Inside a fibre enclosure two identical trays, 8,000 a year, lie one on the other and keep 24 splices each, in two rubber holders with a foot of 24 x 24.4 mm and a height of 7.2. The lower tray stands on two M3 studs 60 mm apart under nuts 12 mm across and 6.9 high; whatever lies above, the second tray or a lid, must swing up on 2.5 x 8 mm steel pins and be held shut, yet open by hand. Fibres enter at any corner under ties of 2.5 x 1 mm and may not bend tighter than 30 mm, the floor space is 200 x 120 mm, the stack with its lid has 40 mm of height, and the plastic must be UL 94 V-0.

A tray of 180 x 100 mm gives the fibres a loop at each end of the holders. Curved inner guides have an outer radius of 30.1 mm at their top, so a fibre drawn tight still keeps its bend. The tray is 12 mm high, which clears nuts and holders.

It is injection moulded in V-0 ABS with 2 mm walls. Ten tabs keep the fibres down. Each has a window below it through the floor, so the mould forms it without a side core.

At each corner a raised bar lets a tie pass within the floor's thickness, and the tray lies flat. Recesses 0.5 mm deep locate the holders.

Cheeks with closed eyes take the pins at the rear. At the front a leaf of 28 x 1 mm catches the piece above by 0.8 mm and frees it at about 6 N. This tray's own nose has a 50 degree ramp, so lifting it cams the latch below open. Three side cores form eyes, latch and nose.

The model, in CadQuery:

```python
"""Splice tray. The hinged upper tray takes its fibres at the rear corners, along its axis and over the cables; the lower one at the front."""

from math import acos, atan2, cos, hypot, radians, sin, tan
import cadquery as cq

CLEAR = {3: 3.4, 4: 4.5}                # thread: clearance hole
WALL, DRAFT, RIB_DRAFT, SHUT_OFF = 2, 1, 0.5, 3
TRAY_L, TRAY_W, TRAY_H, TRAY_R = 180, 100, 12, 4
WALL_X, WALL_Y = TRAY_L / 2 - 1.6, TRAY_W / 2 - 1.6        # middles of the walls
LOOP_R, LOOP_Y, LOOP_ARC = 36.4, 12, 45                    # end walls
GUIDE_X, GUIDE_R, GUIDE_T = 48, 29.5, 1.6                  # a fibre drawn tight on the guides bends at 30
GUIDE_ARCS = [(0, 90), (-90, 50)]       # start and sweep; the other holder's fibres pass between the two
TAB_X, TAB_W, TAB_L, TAB_T = (-68, -32, 32, 68), 10, 6, 2
TAB_ROOT, WINDOW_LAP = 1.5, 0.3         # how far a tab and its window reach into the wall
TIE_X, TIE_Y, TIE_HOLE, TIE_BAR, TIE_ROOM = 84, 41, (4, 10.5), (8, 4.5), 1.5      # for ties of 2.5 x 1
STUD_X = 30
HOLDER_L = 24
HOLDER_W = 24.4
HOLDER_Y, RECESS, RECESS_PLAY = 28.3, 0.5, 0.8             # the innermost slot lies 61 from the far track
HINGE_X, HINGE_Y, HINGE_Z = 81, -TRAY_W / 2 - 3.2, 3.5     # inner face of a cheek, and the axis over the underside of what swings
KNUCKLE_R, KNUCKLE_W, HINGE_PLAY = 3, 4, 0.3
PIN_D = 2.5
EYE_D = 2.7
LUG_X, CHEEK_FOOT = HINGE_X - HINGE_PLAY, 7.5              # outer face of a lug, and the underside of a cheek
LATCH_W, LATCH_T, LATCH_LEAN, LATCH_ROOM, LATCH_PLAY = 28, 1, 8, 1.5, 0.2
LATCH_H, FLARE_H, FLARE = 17, 2, 1.2    # its top is a lead-in and a finger pad
NOSE_W, BARB = 10, 0.8
RAMP = 50                               # of a tray's nose: a lift of about 12 N cams the latch back
LATCH_Y = TRAY_W / 2 - WALL             # its inner face, at the root
BAY_X, BAY_Y = (15.5, 25), LATCH_Y - 1.2 - WALL / 2        # the front wall steps back behind the latch
TABS = [cq.Location(cq.Vector(x, -s * (WALL_Y - WALL / 2), 0), cq.Vector(0, 0, 1), 90 - s * 90)
        for s in (-1, 1) for x in TAB_X]
TABS += [cq.Location(cq.Vector(s * (WALL_X - WALL / 2), 0, 0), cq.Vector(0, 0, 1), s * 90) for s in (-1, 1)]


def at_tabs(body):
    """A copy of the body at each tab."""
    return cq.Workplane(obj=cq.Compound.makeCompound([body.val().moved(place) for place in TABS]))


def tray_windows():
    """The room under the tabs, open through the floor."""
    height = TRAY_H - TAB_T
    spread = 2 * height * tan(radians(SHUT_OFF))
    window = (
        cq.Workplane(origin=(0, TAB_L / 2, 0))
        .rect(TAB_W + spread, TAB_L + 2 * WINDOW_LAP + spread)
        .extrude(height, taper=SHUT_OFF)
    )
    return at_tabs(window)


def prism(start, end, *corners):
    """A profile in y and z, from start to end along x."""
    return cq.Workplane("YZ", origin=(start, 0, 0)).polyline(corners).close().extrude(end - start)


def latch_y(z):
    """The inner face of the latch, which leans outward to pass the piece above."""
    return LATCH_Y + (z - WALL) * tan(radians(LATCH_LEAN))


def polar(x, y, radius, angle):
    """A point on an arc about x and y."""
    return x + radius * cos(radians(angle)), y + radius * sin(radians(angle))


def hinged_plate(ramp):
    """A tray's floor, or the lid: a plate with two hinge lugs and the nose that the latch below catches, square or on a ramp."""
    edge, rear, catch = LATCH_Y + LATCH_T, HINGE_Y - KNUCKLE_R, latch_y(TRAY_H + WALL + LATCH_PLAY)
    notch = cq.Workplane(origin=(0, edge, 0)).box(
        LATCH_W + 2 * LATCH_ROOM, TRAY_R, WALL, centered=(True, False, False))
    nose = prism(-NOSE_W / 2, NOSE_W / 2, (edge, 0), (catch + BARB, 0),
                 (catch + BARB, WALL - BARB * tan(radians(ramp))), (catch, WALL), (edge, WALL))
    # the top of a lug runs from the floor, tangent to the knuckle
    root = WALL / 2 - WALL_Y
    dy, dz = root - HINGE_Y, WALL - HINGE_Z
    touch = atan2(dz, dy) + acos(KNUCKLE_R / hypot(dy, dz))
    lugs = (
        cq.Workplane("YZ", origin=(LUG_X - KNUCKLE_W, 0, 0))
        .moveTo(root, WALL)
        .lineTo(HINGE_Y + KNUCKLE_R * cos(touch), HINGE_Z + KNUCKLE_R * sin(touch))
        .threePointArc((HINGE_Y, HINGE_Z + KNUCKLE_R), (rear, HINGE_Z))
        .lineTo(rear, 0)
        .lineTo(root, 0)
        .close()
        .moveTo(HINGE_Y, HINGE_Z)
        .circle(EYE_D / 2)
        .extrude(KNUCKLE_W)
        .mirror("YZ", union=True)
    )
    return (
        cq.Workplane()
        .box(TRAY_L, TRAY_W, WALL, centered=(True, True, False))
        .edges("|Z")
        .fillet(TRAY_R)
        .cut(notch)
        .union(nose)
        .union(lugs)
    )


def guide(start, sweep):
    """A curved guide with round ends, on the floor."""
    return (
        cq.Workplane(origin=(0, 0, WALL))
        .moveTo(*polar(GUIDE_X, LOOP_Y, GUIDE_R, start))
        .threePointArc(polar(GUIDE_X, LOOP_Y, GUIDE_R, start + sweep / 2),
                       polar(GUIDE_X, LOOP_Y, GUIDE_R, start + sweep))
        .offset2D(GUIDE_T / 2)
        .extrude(TRAY_H - WALL, taper=DRAFT)
    )


def is_foot(edge):
    """An edge on the floor at the foot of a wall or a lug, not on the rim of the plate."""
    c = edge.Center()
    x, y = abs(c.x), abs(c.y)
    side = x > TRAY_L / 2 - 0.1 or y > TRAY_W / 2 - 0.1
    corner = x > (TRAY_L - TRAY_R) / 2 and y > (TRAY_W - TRAY_R) / 2
    notch = x < LATCH_W / 2 + 2 * LATCH_ROOM and c.y > LATCH_Y
    return abs(c.z - WALL) < 0.001 and not (side or corner or notch)


tray = hinged_plate(RAMP)

# walls, open at the four corners, and the guides that keep the bend
x = WALL_X - LOOP_R
end_walls = (
    cq.Workplane(origin=(0, 0, WALL))
    .moveTo(*polar(x, -LOOP_Y, LOOP_R, -LOOP_ARC))
    .threePointArc(polar(x, -LOOP_Y, LOOP_R, -LOOP_ARC / 2), (WALL_X, -LOOP_Y))
    .lineTo(WALL_X, LOOP_Y)
    .threePointArc(polar(x, LOOP_Y, LOOP_R, LOOP_ARC / 2), polar(x, LOOP_Y, LOOP_R, LOOP_ARC))
    .offset2D(WALL / 2)
    .extrude(TRAY_H - WALL, taper=DRAFT)
    .mirror("YZ", union=True)
)
rear_wall = (
    cq.Workplane(origin=(0, -WALL_Y, WALL))
    .slot2D(TRAY_L - 2 * TRAY_R, WALL)
    .extrude(TRAY_H - WALL, taper=DRAFT)
)
half = [(BAY_X[0], BAY_Y), (BAY_X[1], WALL_Y), (TRAY_L / 2 - TRAY_R - WALL / 2, WALL_Y)]
front = [(-x, y) for x, y in reversed(half)] + half
front_wall = (
    cq.Workplane(origin=(0, 0, WALL))
    .newObject([cq.Wire.makePolygon([cq.Vector(x, y, WALL) for x, y in front]).fillet(TRAY_H)])
    .toPending()
    .offset2D(WALL / 2)
    .extrude(TRAY_H - WALL, taper=DRAFT)
)
tray = tray.union(end_walls).union(rear_wall).union(front_wall)
for start, sweep in GUIDE_ARCS:
    tray = tray.union(guide(start, sweep).mirror("XZ", union=True).mirror("YZ", union=True))
tray = tray.edges().filter(is_foot).fillet(WALL / 4)

# tabs that keep the fibres down
tab = (
    cq.Workplane(origin=(0, (TAB_L - TAB_ROOT) / 2, TRAY_H - TAB_T))
    .box(TAB_W, TAB_L + TAB_ROOT, TAB_T, centered=(True, True, False))
    .edges("|Z")
    .fillet(1)
)
tray = tray.union(at_tabs(tab)).cut(tray_windows())

# a raised bar over a slot at each entry: the tie passes under it, within the floor
tie_holes = cq.Workplane().rarray(2 * TIE_X, 2 * TIE_Y, 2, 2).rect(*TIE_HOLE).extrude(WALL)
tie_bars = (
    cq.Workplane(origin=(0, 0, TIE_ROOM))
    .rarray(2 * TIE_X, 2 * TIE_Y, 2, 2)
    .rect(*TIE_BAR)
    .extrude(WALL)
)
tray = tray.cut(tie_holes).union(tie_bars)

# recesses for the splice holders, and stud holes
recesses = (
    cq.Workplane(origin=(0, 0, WALL))
    .pushPoints([(0, -HOLDER_Y), (0, HOLDER_Y)])
    .rect(HOLDER_L + 2 * RECESS_PLAY, HOLDER_W + 2 * RECESS_PLAY)
    .extrude(-RECESS, taper=45)
)
studs = cq.Workplane().pushPoints([(-STUD_X, 0), (STUD_X, 0)]).circle(CLEAR[3] / 2).extrude(WALL)
tray = tray.cut(recesses).cut(studs)

# cheeks with closed eyes, outside the lugs of the piece above
axis_z = TRAY_H + HINGE_Z
cheek_top = axis_z + KNUCKLE_R
cheek_lean = (cheek_top - CHEEK_FOOT) * tan(radians(RIB_DRAFT))
cheek_section = (
    cq.Workplane("XZ")
    .polyline([(HINGE_X, CHEEK_FOOT), (HINGE_X + KNUCKLE_W, CHEEK_FOOT),
               (HINGE_X + KNUCKLE_W, cheek_top), (HINGE_X + cheek_lean, cheek_top)])
    .close()
    .extrude(TRAY_W)
)
cheeks = (
    cq.Workplane("YZ", origin=(HINGE_X, 0, 0))
    .moveTo(HINGE_Y - KNUCKLE_R, CHEEK_FOOT)
    .lineTo(-WALL_Y, CHEEK_FOOT)
    .lineTo(-WALL_Y, TRAY_H)
    .lineTo(HINGE_Y + KNUCKLE_R, TRAY_H)
    .lineTo(HINGE_Y + KNUCKLE_R, axis_z)
    .threePointArc((HINGE_Y, cheek_top), (HINGE_Y - KNUCKLE_R, axis_z))
    .close()
    .moveTo(HINGE_Y, axis_z)
    .circle(PIN_D / 2)
    .extrude(KNUCKLE_W)
    .intersect(cheek_section)
    .mirror("YZ", union=True)
)
tray = tray.union(cheeks)

# latch: a spring leaf with a window for the nose
knee = LATCH_H - FLARE_H
leaf = [(LATCH_Y, WALL), (latch_y(knee), knee), (latch_y(knee) + FLARE, LATCH_H)]
tray = (
    tray.union(prism(-LATCH_W / 2, LATCH_W / 2, *leaf, *[(y + LATCH_T, z) for y, z in reversed(leaf)]))
    .edges(cq.selectors.NearestToPointSelector((0, LATCH_Y, WALL)))
    .fillet(LATCH_T / 2)
)
latch_window = cq.Workplane(origin=(0, TRAY_W / 2, TRAY_H + LATCH_PLAY - LATCH_T)).box(
    NOSE_W + 2 * LATCH_ROOM, 4 * LATCH_T, WALL + LATCH_T, centered=(True, True, False))
tray = tray.cut(latch_window)

result = tray
```
